Needed: the lower body of a toy robot's wrist, 50,000 a year. It swings through 98° on two pins, and a water cylinder lifts it with 24 N. The datum is the swing axis at mid-width, x along the tool, z up. The forearm's bracket, 14 mm wide with a 7.5 mm end radius, stands between the pins; each pin has a 7.2 mm journal and a 10.5 mm head, with its underside 13 mm from mid-width. The cylinder's yoke pulls on two 4 mm pegs at x −5, z 20.5, which come in from both sides to 6.8 mm, with shoulders at 9.7 mm. A barrel 12.6 mm across turns about the tool's axis at z 14, in bearings at x 17.5 and 42.5 whose upper halves belong to a frame that rests on this part at z 5 and is 29 mm wide. Screws from below at x 23.5 and 48.5, 9.4 mm either side, clamp the stack, and a 4 mm tube has to leave sideways at x −4, z 12.5, without being nipped.

The barrel and the frame enter from above, so the part is an open trough, injection moulded in ABS with its parting at the rim. Three pins on a slide at each side form the cross holes. The wall is 1.7 mm.

Two ears stand 14.6 mm apart and clear the forearm's bracket by 0.3 mm a side. They carry the swing pins low down and rise to the yoke's pegs. Each ear takes 12 N, 15.5 mm above the rim, where it is 12.5 mm wide and 2.3 mm thick: 186 / 60 = 3 MPa. A 5.6 mm eye in one ear's broad part leads the tube out, and the other ear has the same eye. The pin heads lie in 11.5 mm recesses in the sides.

Two cross walls form the lower half-bearings, with 0.3 mm of play on the barrel, so the barrel is laid in and not threaded through. The screws pass up through wells in the floor, and their heads stay inside the outline.

The model, in CadQuery:

```python
"""Wrist cradle. The dark trough under the wrist. Its ears take the pitch pins and rise to the horn."""

import math
import cadquery as cq

WALL = 1.7
RIB = 1.2
DRAFT = 0.7
PLAY = 0.2
CLEAR_D = 2.6
HEAD_ROOM_D = 5.3
WELL_D = 7.6
SEAT = 2
TOOL_Z = 14  # the roll axis, above the pitch axis
SLAVE_BORE = 10
BARREL_WALL = 1.3
PIN_HEAD_D = 10.5
JOURNAL_D = 7.2
HORN_PEG_D = 4
HORN = (-5, 20.5)
TUBE_EYE, TUBE_EYE_D = (-3.9, 12.5), 5.6  # leads the gripper's tube out through an ear
WRIST_HALF = 14.5
WRIST_FRONT = 55
WRIST_NOSE = 12.8
CRADLE_BOTTOM = -9
CRADLE_RIM = 5
EAR_IN, EAR_OUT, WRIST_PIN_Y = 7.3, 9.5, 13
WRIST_SCREWS = [(x, y) for x in (23.5, 48.5) for y in (-9.4, 9.4)]
JOURNALS_X = (17.5, 42.5)
SLAVE_R = SLAVE_BORE / 2 + BARREL_WALL


def belt(*wheels):
    """A side view wrapped anticlockwise round circles (x, z, radius); a radius of 0 is a corner."""
    normals = []
    for (ax, az, ra), (bx, bz, rb) in zip(wheels, wheels[1:] + wheels[:1]):
        normals.append(math.atan2(bz - az, bx - ax) - math.acos((ra - rb) / math.hypot(bx - ax, bz - az)))
    view = cq.Workplane("XZ")
    for k, (x, z, radius) in enumerate(wheels):
        turn = (normals[k] - normals[k - 1]) % math.tau
        angles = (normals[k - 1], normals[k - 1] + turn / 2, normals[k])
        start, middle, end = [(x + radius * math.cos(t), z + radius * math.sin(t)) for t in angles]
        view = view.lineTo(*start) if k else view.moveTo(*start)
        if radius:
            view = view.threePointArc(middle, end)
    return view.close()


def level(z):
    return cq.Workplane("XY", origin=(0, 0, z))


def block(x0, x1, y0, y1, z0, z1, draft=DRAFT):
    """A rectangle, laid at z0 and drawn to z1 with draft."""
    middle = ((x0 + x1) / 2, (y0 + y1) / 2)
    return level(z0).center(*middle).rect(abs(x1 - x0), abs(y1 - y0)).extrude(z1 - z0, taper=draft)


def discs(d, places, z0, z1, draft=DRAFT):
    """Discs, laid at z0 and drawn to z1 with draft."""
    return level(z0).pushPoints(places).circle(d / 2).extrude(z1 - z0, taper=draft)


def wrist_plan(rear, corner=3.2):
    """The outline of the wrist, at the cradle's rim."""
    corners = [(WRIST_FRONT, WRIST_NOSE), (47, WRIST_HALF), (rear, WRIST_HALF)]
    corners += [(x, -y) for x, y in reversed(corners)]
    face = cq.Face.makeFromWires(
        cq.Wire.makePolygon([cq.Vector(x, y, CRADLE_RIM) for x, y in corners], close=True)
    )
    for at, radius in ((WRIST_FRONT, corner), (47, 10), (rear, corner)):
        face = face.fillet2D(radius, [v for v in face.Vertices() if abs(v.Center().x - at) < 1e-4])
    return face.outerWire()


def side_view(wall):
    """The trough's side view, x and z, drawn without draft across the full width."""
    low = CRADLE_BOTTOM + wall
    front = WRIST_FRONT + 2
    return (
        cq.Workplane("XZ")
        .polyline([(low - 0.4, 20), (low, low), (44, low), (front, wall * 1.3 + 0.5), (front, 20)])
        .close()
        .extrude(20, both=True)
        .edges(cq.selectors.NearestToPointSelector((low, 0, low)))
        .fillet(-low)
    )


def trough(outline, bottom, bevel):
    """The outline drawn down from the rim with draft, and bevelled round its bottom."""
    return (
        level(CRADLE_RIM)
        .add(outline)
        .toPending()
        .extrude(bottom - CRADLE_RIM, taper=DRAFT)
        .faces("<Z")
        .edges()
        .chamfer(bevel)
    )


plan = wrist_plan(CRADLE_BOTTOM - 8, 3.8)
skin = trough(plan, CRADLE_BOTTOM, 2.6).intersect(side_view(0))
hollow = trough(plan.offset2D(-WALL, "intersection")[0], CRADLE_BOTTOM + WALL, 1.6).intersect(side_view(WALL))
horn = belt((*HORN, 3.9), (-9.1, CRADLE_RIM, 0), (3.4, CRADLE_RIM, 0), (-1.6, 24.5, 4.4)).extrude(20, both=True)

part = skin.cut(hollow)

# ears, and the pads under the pin heads
for side in (1, -1):
    ear = block(-15, 11, side * (EAR_IN - 0.2), side * (EAR_OUT + 0.4), CRADLE_BOTTOM, CRADLE_RIM, draft=0.6)
    upper = block(-15, 11, side * (EAR_IN - 0.05), side * (EAR_OUT + 0.1), CRADLE_RIM, 31, draft=0.6)
    head = block(-8, 8, side * (WRIST_PIN_Y - WALL - PLAY), side * WRIST_HALF, CRADLE_BOTTOM, CRADLE_RIM)
    part = part.union(ear.intersect(skin)).union(upper.intersect(horn)).union(head.intersect(skin))

# the gap between the ears, closed by a cross wall
part = part.union(block(10, 11.7, -EAR_OUT, EAR_OUT, CRADLE_BOTTOM + 1, CRADLE_RIM).intersect(skin))
part = part.cut(block(-15, 10.2, -EAR_IN - 0.1, EAR_IN + 0.1, CRADLE_BOTTOM - 1, CRADLE_RIM, draft=0.6))

# journal walls, up to the roll axis
for x in JOURNALS_X:
    part = part.union(block(x - 1.1, x + 1.1, -9.5, 9.5, CRADLE_BOTTOM, TOOL_Z, draft=0.6))
part = part.cut(cq.Workplane("YZ", origin=(0, 0, TOOL_Z)).circle(SLAVE_R + 0.15).extrude(60))

# front screw bosses
part = part.union(
    discs(WELL_D + 0.2, WRIST_SCREWS[2:], CRADLE_RIM - 1, CRADLE_BOTTOM + 2.4).faces("<Z").edges().chamfer(0.4)
)

# shallow recess in the underside
part = part.cut(level(CRADLE_BOTTOM).center(35, 0).rect(8, 3.2).extrude(0.6).edges("|Z").fillet(1))

# counterbored wells that reach from the outer face to the rim
spread = (CRADLE_RIM - CRADLE_BOTTOM) / 40
part = (
    part.union(discs(WELL_D + spread, WRIST_SCREWS, CRADLE_BOTTOM + RIB, CRADLE_RIM).intersect(skin))
    .cut(discs(HEAD_ROOM_D + spread, WRIST_SCREWS, CRADLE_BOTTOM - 1, CRADLE_RIM - SEAT))
    .cut(discs(CLEAR_D, WRIST_SCREWS, CRADLE_RIM - SEAT, CRADLE_RIM, draft=0))
)

# pivot and horn holes, and the tube's eye
for d, at in ((JOURNAL_D + 0.3, (0, 0)), (HORN_PEG_D + 0.3, HORN), (TUBE_EYE_D, TUBE_EYE)):
    part = part.cut(cq.Workplane("XZ").center(*at).circle(d / 2).extrude(60, both=True))
for side in (1, -1):
    pin_head = cq.Workplane("XZ", origin=(0, side * (WRIST_PIN_Y - PLAY), 0)).circle((PIN_HEAD_D + 1) / 2)
    part = part.cut(pin_head.extrude(-side * 40))

result = part
```
